A nut on a plug's neck pushes this part forward to grip a rubber cable of 10.5 to 18 mm. The cable must hold 100 N and not be twisted, and the nut must not work loose. Heights are from the nut's floor, on which the part rests.
- Nut: 20 mm hole in the floor; inside it, 36 ratchet teeth between radius 19.9 and 20.7 mm, from 0 to 8 mm.
- Neck: bore radius 18 mm or more, with two opposite keyways 3.6 mm wide, out to radius 19.65 mm. Its end is at 28 mm when the nut's thread starts and at 10 mm when the nut is home.
- Fixed cone, nut home: 33.6 mm across at 29 mm, narrowing by 1.2 mm in diameter per millimetre to a 19.4 mm throat. Its two legs lie at 90° to the keyways.
- Estimated thrust: 600 N.
- Quantity: 100,000 a year, for use at -25 to +40 °C.

Fingers that carry thrust want stiffness, so I mould them in PA6 with 30% glass, at their smallest bore. Four stand at 45° to the keyways, on a 4 mm base. Each has a 1.5 mm leaf and a jaw with four saw teeth, 0.9 mm deep and square against the pull.

The jaws close to 7.4 mm. For an 18 mm cable each moves out 5.3 mm, about 0.16 rad, bent mainly in the 10 mm of leaf below the jaw: 0.75 x 0.16 / 10 = 1.2% strain. Above that the jaw runs down the leaf as a rib against buckling. The heel that meets the cone lies right behind the teeth.

Two posts carry pointed keys, 3 mm wide. They are 28.5 mm long, so their points enter the ways 0.5 mm before the nut's thread starts, and the cable isn't twisted. Two bent arms on the base lie in the ratchet and hold the nut.

The part in FreeCAD (millimetres):

```python
"""Clamping basket. Four fingers that the cable spreads and the cone drives into its jacket, two keyed posts, and two pawls that lock the nut"""

import FreeCAD as App
import Part
from FreeCAD import Vector
from math import cos, radians, sin, sqrt, tan

EDGE = 0.3
DRAFT = 0.6
PLAY = 0.15
SLOPE = tan(radians(DRAFT))
NECK_R = 22.5
NECK_BORE_R = 18
MOUTH_R = 10
RATCHET_R, RATCHET_DEPTH, RATCHET_TEETH = 20.7, 0.8, 36
RING_R = NECK_BORE_R - PLAY
FINGERS, BASE_T, FINGER_WS, FINGER_T = (45, 135, 225, 315), 4, (12, 5), 1.5
HEEL_R, HEEL_Z, BASKET_L = 10.5, 39.5, 42  # the cone bears on the heel, right behind the teeth
JAW_WS, JAW_ROOT, JAW_R = (3.5, 4.4), 14, 3.7  # the jaw runs down its finger as a rib against buckling
TEETH, TOOTH_PITCH, TOOTH_H, TOOTH_RISE = 4, 2, 0.9, 0.15
POST_W, POST_T, POST_KEY_W, POST_KEY_R, KEY_POINT = 11, 2, 3, 19.5, 1
POST_L = 28.5  # the keys are in their ways before the nut's thread starts
PAWL_Y, PAWL_T, PAWL_ROOT, PAWL_SLIT, PAWL_ANGLE = 15.8, 2.2, 7.5, 1.2, 110
UP = Vector(0, 0, 1)


def polar(r, angle, z=0):
    return Vector(r * cos(radians(angle)), r * sin(radians(angle)), z)


def polygon(points):
    """A closed wire through the points"""
    return Part.makePolygon(points + points[:1])


def turned(points):
    """A profile of (r, z) revolved about the Z axis, with its seam toward -x."""
    profile = Part.Face(polygon([Vector(-r, 0, z) for r, z in points]))
    return profile.revolve(Vector(), UP, 360)


def upright(points, reach):
    """A profile of (x, z) extruded by reach to both sides."""
    profile = Part.Face(polygon([Vector(x, -reach, z) for x, z in points]))
    return profile.extrude(Vector(0, 2 * reach, 0))


def rounded_square(r, z, corner_r=3.5):
    """A wire with its corners on the X and Y axes"""
    corners = []
    for angle in (0, 90, 180, 270):
        centre = polar(sqrt(2) * (r - corner_r), angle, z)
        corners.append([centre + polar(corner_r, angle + turn) for turn in (-45, 0, 45)])
    edges = []
    for corner, following in zip(corners, corners[1:] + corners[:1]):
        edges.append(Part.Arc(*corner).toShape())
        edges.append(Part.LineSegment(corner[-1], following[0]).toShape())
    return Part.Wire(edges)


def basket_bore():
    """The tapering square between the fingers"""
    return Part.makeLoft([rounded_square(MOUTH_R, 0), rounded_square(HEEL_R - FINGER_T, BASKET_L)], True, True)


def wedge(widths, height):
    """An upright slab toward +x whose width changes evenly with height."""
    foot, top = widths[0] / 2, widths[1] / 2
    profile = polygon([Vector(0, -foot, 0), Vector(0, foot, 0), Vector(0, top, height), Vector(0, -top, height)])
    return Part.Face(profile).extrude(Vector(NECK_R, 0, 0))


def finger():
    """A springy leaf toward +x with a jaw whose saw teeth stand square against the cable's pull"""
    def inner(z):
        return MOUTH_R + (HEEL_R - FINGER_T - MOUTH_R) * z / BASKET_L

    crests = [(JAW_R + k * TOOTH_RISE, BASKET_L - k * TOOTH_PITCH) for k in reversed(range(TEETH))]
    teeth = [point for r, z in crests[:-1] for point in ((r, z), (r + TOOTH_H, z))]
    jaw = upright([(inner(JAW_ROOT) + EDGE, JAW_ROOT), *teeth, crests[-1],
                   (HEEL_R - BASKET_L + HEEL_Z, BASKET_L), (HEEL_R - EDGE, HEEL_Z)], JAW_WS[1])
    jaw = jaw.common(wedge(JAW_WS, BASKET_L))
    leaf = upright([(MOUTH_R, 0), (MOUTH_R + FINGER_T, 0), (inner(HEEL_Z) + FINGER_T, HEEL_Z), (inner(HEEL_Z), HEEL_Z)],
                   FINGER_WS[0])
    leaf = leaf.common(wedge(FINGER_WS, HEEL_Z))
    leaf = leaf.common(turned([(0, 0), (RING_R, 0), (HEEL_R, HEEL_Z), (0, HEEL_Z)]))
    return leaf.fuse(jaw).removeSplitter()


def pawl():
    """A bent arm whose nose lies in the nut's ratchet: drawn lightly as the nut is tightened, and propped against it when it turns back"""
    flank, outer = 180 / RATCHET_TEETH, PAWL_Y + PAWL_T
    nose = [polar(RATCHET_R - 0.1 - abs(k) * RATCHET_DEPTH, PAWL_ANGLE + k * flank) for k in (-1, 0, 1)]
    arm = polygon([Vector(PAWL_ROOT + 5, PAWL_Y - 8), Vector(PAWL_ROOT + 7, PAWL_Y - 7), Vector(PAWL_ROOT, outer),
                   Vector(nose[0].x + 1, outer), *nose, Vector(nose[-1].x, PAWL_Y), Vector(PAWL_ROOT - 1, PAWL_Y)])
    return Part.Face(arm).extrude(Vector(0, 0, BASE_T))


lean = POST_L * SLOPE
sections = []
for z, inset in ((0, 0), (POST_L, lean)):
    x1, x2, y = RING_R - 1 + inset, POST_KEY_R - inset, POST_KEY_W / 2 - inset
    sections.append(polygon([Vector(x1, -y, z), Vector(x2, -y, z), Vector(x2, y, z), Vector(x1, y, z)]))
key = Part.makeLoft(sections, True, True)
key = key.makeChamfer(KEY_POINT, [e for e in key.Edges if e.BoundBox.ZMin > POST_L - 0.1 and e.BoundBox.YLength < 0.1])
post = turned([(RING_R - POST_T, 0), (RING_R, 0), (RING_R - lean, POST_L), (RING_R - POST_T + lean, POST_L)])
post = post.fuse(key).removeSplitter()
post = post.common(wedge((POST_W, POST_W - 2 * lean), POST_L))

half_w = PAWL_Y - PAWL_SLIT
basket = Part.makeCylinder(RING_R - POST_T / 4, BASE_T)
basket = basket.common(Part.makeBox(2 * RING_R, 2 * half_w, BASE_T, Vector(-RING_R, -half_w, 0)))
basket = basket.cut(basket_bore())
parts = [finger().rotated(Vector(), UP, angle) for angle in FINGERS]
for angle in (0, 180):
    parts.append(post.rotated(Vector(), UP, angle))
    parts.append(pawl().rotated(Vector(), UP, angle))

result = basket.multiFuse(parts).removeSplitter()
Part.show(result)
```
